A manipulator's box-shaped arm is welded to a wider root box that turns on the slewing hub. We need the wall between them. It closes the root between two side plates whose inner faces are 220 mm apart, from the floor plate (height 0) to the underside of the top plate at 401 mm.

The arm's box meets its front face centrally: 160 mm wide, from 90 to 382 mm high, with 6 mm strips above and below. Behind it, a rib backs the lower strip. The arm brings 25 kNm of bending, with its top in tension, and about 10 kNm of twist. A 16 mm and a 6 mm air tube pass through at about 223 mm height. It works indoors, in dust. We build 30 a year.

The outline is given by the root, so thickness is the real choice. If the arm's top strip took all the tension, it would pull with 25 kNm / 0.286 m = 87 kN, and its middle lies 22 mm below the top plate. The wall must carry that pull upwards in bending: 87,000 × 22 = 1.9 × 10⁶ Nmm. Over the arm's 160 mm width, 25 mm of plate sees about 115 MPa. By the same sum a 10 mm plate would see over 700 MPa, far past yield.

I use S355, which welds well and is strong enough, laser-cut as a plain 220 × 401 mm rectangle. The arm can then be welded on all round, so twist passes from its four walls into the root.

One 80 mm hole at 223 mm height lets the tubes through with room to lead them at an angle. It lies well inside the arm's box, away from the loaded seams. It is painted after welding.

The model, in build123d:

```python
"""Root front. x runs across the arm from its middle, y up from the workshop floor, z through the plate toward the arm.
The root's floor plate, height 0 in the brief, is at y = 3275."""

from math import radians, sin, tan
from types import SimpleNamespace as Sizes
from build123d import *

SLEW_Z = 3872
FACING = 1  # left on a spindle's seat, or sunk for a housing, and milled after welding
WAY_D = 60
BIG = Sizes(shaft=120, cup=180, width=38, cone_w=38, cup_w=29, rollers=28, land=160, seal_w=10, collar=132, shoulder=168, fillet=12,
            flange=292, flange_t=40, pcd=264, m=16, angles=range(0, 360, 30), pilot=60, body=236, height=172, lower_cone=155, spigot=190, recess=8,
            foot_pcd=210, foot_m=16, foot_angles=(15, 50, 130, 165, 195, 230, 310, 345), drive_angles=range(15, 360, 60),
            thread=110, pitch=2, nut=145, nut_t=19, washer_t=1.75, key_w=12, key_deep=4.5)  # bearings 32024, locknut KM22, washer MB22
HUB_PLATE_T = 25
ROOT_W = 240
ROOT_Z = 3275
ROOT_T = 10
ROOT_FRONT_T = 25
ARM_WAY_Z = 3498


def outline(corners):
    """A face inside corners (x, y) or (x, y, radius)."""
    stops = []
    for before, corner, after in zip(corners[-1:] + corners[:-1], corners, corners[1:] + corners[:1]):
        point = Vector(*corner[:2])
        back, ahead = (Vector(*before[:2]) - point).normalized(), (Vector(*after[:2]) - point).normalized()
        half = radians(back.get_angle(ahead)) / 2
        if len(corner) > 2:
            reach = corner[2] / tan(half)
            stops.append((point + back * reach, point + (back + ahead).normalized() * corner[2] * (1 / sin(half) - 1), point + ahead * reach))
        elif half < radians(89.9):
            stops.append((point,))
    edges = []
    for stop, following in zip(stops, stops[1:] + stops[:1]):
        if len(stop) == 3:
            edges.append(Edge.make_three_point_arc(*stop))
        edges.append(Edge.make_line(stop[-1], following[0]))
    face = Face(Wire(edges))
    return face if face.normal_at().Z > 0 else -face


def oblong(x0, x1, y0, y1, *radius):
    return outline([(x0, y0, *radius), (x1, y0, *radius), (x1, y1, *radius), (x0, y1, *radius)])


def holes(d, *places):
    with Locations(*places):
        Hole(d / 2)


ROOT_TOP = SLEW_Z - BIG.height + FACING - HUB_PLATE_T

with BuildPart() as plate:
    extrude(oblong(ROOT_T - ROOT_W / 2, ROOT_W / 2 - ROOT_T, ROOT_Z, ROOT_TOP), ROOT_FRONT_T)
    holes(WAY_D + 20, (0, ARM_WAY_Z))

result = plate.part
```
